The main switch of a house distribution board clamps its supply cables in lift terminals. This part is the moving frame that draws a conductor against a fixed copper bar when its screw is turned. The datum is the bar's rear face, where the conductor lies.

- Bar: 11 mm wide and 2.5 mm thick, running through the part.
- Conductors: 3 to 5.8 mm thick, the largest a 25 mm² cable in its ferrule.
- Screw: M5 × 12, its tip bearing on the bar's front face.
- Tightening torque: 2.5 N·m, about 2,500 N of pull.
- The moulded pocket is 15.4 mm wide and reaches 10.1 mm behind the datum.
- Neighbouring terminals on the same bar are at 10 mm pitch.
- Indoor use, warm from 100 A.
- Six per board, 300,000 a year.

The 11 mm bar and the 15.4 mm pocket leave about 2 mm a side for metal. I fold a box from 1.8 mm strip, 11.4 mm wide inside and 15 mm outside, and 9 mm long to suit the 10 mm pitch.

The back bends under the conductor. Taken as built in at the corners, it sees 2,500 × 13.2 / 8 = 4,125 N·mm on 4.86 mm³, or 850 MPa. Mild steel would give way. C45 hardened through to 40 HRC yields at about 1,100 MPa.

It is folded while annealed, with inside radii of 2.7 mm, one and a half thicknesses. The ends lap in front and are tapped together, giving the M5 thread 3.6 mm of steel. Hardening and zinc plating follow, then, within four hours, a bake at 200 °C for at least eight hours. Without it, hydrogen from the plating could crack steel this hard under its standing 850 MPa, and let go of a supply cable. The bake is well below the tempering heat, so the hardness stays.

The inside depth of 12.5 mm, less the bar and what the corners take, opens to 8 mm for the 5.8 mm ferrule.

The model, in build123d:

```python
"""Wide cage. The inside of its back, which carries the conductor, is at X = 0; X points to the screw and Y along the bar.
The datum, the bar's rear face, lies at X = the thickness of the clamped conductor."""

import math
from build123d import *

WIDE_CAGE = (1.8, 11.4, 12.5, 9, 5, 2.7)


def polar(radius, angle, about=(0, 0)):
    return about[0] + radius * math.cos(math.radians(angle)), about[1] + radius * math.sin(math.radians(angle))


def heading(a, b):
    return math.degrees(math.atan2(b[1] - a[1], b[0] - a[0]))


def disc(radius, at=(0, 0)):
    with BuildSketch() as sketch:
        with Locations(at):
            Circle(radius)
    return sketch.sketch


def strip(points, t, r=None):
    """The section of a strip of thickness t, bent along a middle line with the inside radius r."""
    ways = [heading(a, b) for a, b in zip(points, points[1:])]
    left, right, bends = [], [], []
    for point, before, after in zip(points, ways[:1] + ways, ways + ways[-1:]):
        turn = (after - before + 180) % 360 - 180
        for edge, side in ((left, 1), (right, -1)):
            edge.append(polar(t / 2 / math.cos(math.radians(turn / 2)), before + turn / 2 + 90 * side, point))
            if turn:
                bends.append((edge[-1], (r or t) + t * (turn * side < 0)))
    with BuildSketch() as sketch:
        Polygon(*right, *left[::-1], align=None)
        for corner, radius in bends:
            fillet(sketch.vertices().sort_by_distance((*corner, 0))[0], radius)
    return sketch.sketch


def prisms(sketches, start, end, draft, on):
    plane, way = on.offset(start), on.z_dir * math.copysign(1, end - start)
    solids = []
    for sketch in sketches if isinstance(sketches, list) else [sketches]:
        for face in sketch.faces():
            prism = Solid.extrude(plane * face, way * abs(end - start))
            walls = [wall for wall in prism.faces() if draft and abs(wall.normal_at().dot(way)) < 0.01]
            solids.append(prism.draft(walls, Plane(plane.origin, z_dir=way), draft) if draft else prism)
    return solids


def pad(sketches, start, end, draft=0, on=Plane.XY, mode=Mode.ADD):
    """Extrudes one sketch or several from start to end along a plane's normal; with draft they narrow toward the end."""
    add(prisms(sketches, start, end, draft, on), mode=mode)


def cut(sketches, start, end, draft=0, on=Plane.XY):
    pad(sketches, start, end, draft, on, Mode.SUBTRACT)


def pad_both(sketches, width, draft=0, on=Plane.XY, mode=Mode.ADD):
    """Extrudes to both sides of the plane, which in a moulding is the parting."""
    spans = ((0, width / 2), (0, -width / 2)) if draft else ((-width / 2, width / 2),)
    add([solid for start, end in spans for solid in prisms(sketches, start, end, draft, on)], mode=mode)


ALONG_X = Plane.YZ  # sketches in (Y, Z)
ALONG_Y = Plane.ZX  # sketches in (Z, X)


def cage_fold(sizes):
    """Middle line in (Z, X), thickness, width and bend radius of a cage's strip."""
    t, width, depth, length, _, r = sizes
    side, first, second = (width + t) / 2, depth + t / 2, depth + 1.5 * t + 0.05
    return [(width / 2 - 0.85 * r, first), (-side, first), (-side, -t / 2), (side, -t / 2), (side, second), (r - side, second)], t, length, r


sizes = WIDE_CAGE

_, _, depth, _, thread, _ = sizes
line, t, length, r = cage_fold(sizes)
with BuildPart() as box:
    pad_both(strip(line, t, r), length, on=ALONG_Y)
    cut(disc(thread / 2), depth - 0.5, depth + 3 * t, on=ALONG_X)

result = box.part
```
